Our rover's arm drops three round probes, 30 mm in diameter, into a holder on the front rack. The arm's aim can be off by 20 mm, and the probes must then stand upright while the rover drives. Together they weigh 30 N.

Heights are from the top of the rack's tray, positions from the holder's middle.
- The holder stands on four spacers, 10 mm high, over tray holes at 52 mm fore and aft and 135 mm left and right. Screws of 3.5 mm come up through them and reach 10.5 mm further.
- The probes' mouths should lie 200 to 220 mm up, a little above the rover's deck.
- A guard hoop is screwed to the front face and another to the back face, 128 mm apart. Each has four 2.9 mm screws, 48 mm left and right, at heights of 149.5 and 189.5.

One a year, for dusty ground.

Aim decides the shape. Each cup opens with a 76 mm mouth, so a 30 mm probe may arrive 23 mm off centre. A 45 degree funnel leads it into a 32 mm bore. The bore's straight part is 46 mm long, and with 2 mm of play the probe leans by at most about 2.5 degrees. The cups are 92 mm apart.

A single hollow box with three funnels inside would need a complicated mould. For one a year I print it in PA12 powder. Walls of 1.5 mm keep it light, and each cup carries only 10 N. The box is open below, so loose powder falls out.

It measures 128 x 286 mm and is 182 high. Four legs reach down to the spacers and put the mouths 207.5 mm above the tray. The cups need only the upper part, so an arch 216 wide and 106 high runs through below them. Bosses behind the front and back walls give the hoops' screws 9 mm to bite in.

The model, in FreeCAD:

```python
"""Probe holder. z = 0 is the lower edge of its walls, 25.5 mm above the top of the tray."""

import math
import FreeCAD as App
import Part
from FreeCAD import Vector

Z = (0, 0, 1)
BOTH = (-1, 1)
PILOT = {2.9: 2.3, 3.5: 2.8, 4.8: 3.8}  # holes for thread-forming screws
TUBE = 20


def level(points, z):
    return [(x, y, z) for x, y in points]


def corners(x, y):
    return [(i * x, j * y) for i in BOTH for j in BOTH]


def rod(points, way, d, length):
    return [Part.makeCylinder(d / 2, length, Vector(*p), Vector(*way)) for p in points]


def block(xs, ys, zs):
    size = [abs(b - a) for a, b in (xs, ys, zs)]
    return Part.makeBox(*size, Vector(min(xs), min(ys), min(zs)))


FRAME_LOW = 352
FLOOR_T = 1
FLOOR_Z = FRAME_LOW + TUBE + FLOOR_T
RACK_Z = FLOOR_Z + TUBE / 2
RACK_TOP = RACK_Z + TUBE / 2
TRAY_T = 1.5
HOLDER = (128, 286, 182)
HOLDER_Z = 420
HOLDER_WALL = 1.5
ARCH_HALF, ARCH_H, ARCH_R = 108, 106, 22
CUPS, CUP_D, CUP_DEEP = (-92, 0, 92), 76, 72
CUP_RIM, CUP_BORE = 4, 32  # below the rim a funnel leads into a bore that keeps a probe upright
HOLDER_FEET, HOLDER_SPACER = corners(HOLDER[0] / 2 - 12, HOLDER[1] / 2 - 8), 10
HOOP_Y = 48
HOOP_SCREWS = (124, 164)


def arch(grow):
    s = block((-HOLDER[0], HOLDER[0]), (-ARCH_HALF - grow, ARCH_HALF + grow), (-2 * ARCH_R, ARCH_H + grow))
    return s.makeFillet(ARCH_R + grow, [e for e in s.Edges if e.BoundBox.XLength > HOLDER[0]])


def cup(grow, y, z):
    mouth, bore, throat = CUP_D / 2 + grow, CUP_BORE / 2 + grow, CUP_RIM + grow / 2 + (CUP_D - CUP_BORE) / 2
    rim, deep = CUP_RIM + grow / 2, CUP_DEEP + grow
    top = Part.makeCylinder(mouth, rim, Vector(0, y, z - rim))
    funnel = Part.makeCone(bore, mouth, throat - rim, Vector(0, y, z - throat))
    bottom = Part.makeCylinder(bore, deep - throat, Vector(0, y, z - deep))
    return top.multiFuse([funnel, bottom]).removeSplitter()


def make_probe_holder():
    (x, y, h), wall = (HOLDER[0] / 2, HOLDER[1] / 2, HOLDER[2]), HOLDER_WALL
    legs = HOLDER_Z - RACK_TOP - TRAY_T - HOLDER_SPACER
    p = block((-x, x), (-y, y), (0, h))
    p = p.cut(arch(0))
    p = p.cut(block((wall - x, x - wall), (wall - y, y - wall), (0, h - wall)).cut(arch(wall)))

    p = p.multiFuse([cup(wall, v, h) for v in CUPS]).removeSplitter()
    for v in CUPS:
        p = p.cut(cup(0, v, h))

    added = rod(level(HOLDER_FEET, -legs), Z, 8, legs + 20)
    for u, v in HOLDER_FEET:
        added.append(block((u - 1.5, u + 1.5), (v, math.copysign(y, v)), (0, 20)))
    holes = rod(level(HOLDER_FEET, -legs), Z, PILOT[3.5], 14)
    for s in BOTH:
        screws = [(s * x, k * HOOP_Y, z) for k in BOTH for z in HOOP_SCREWS]
        added += rod(screws, (-s, 0, 0), 8, 9)
        holes += rod(screws, (-s, 0, 0), PILOT[2.9], 9)
    p = p.multiFuse(added).removeSplitter()
    for hole in holes:
        p = p.cut(hole)
    return p.removeSplitter()


result = make_probe_holder()
Part.show(result)
```
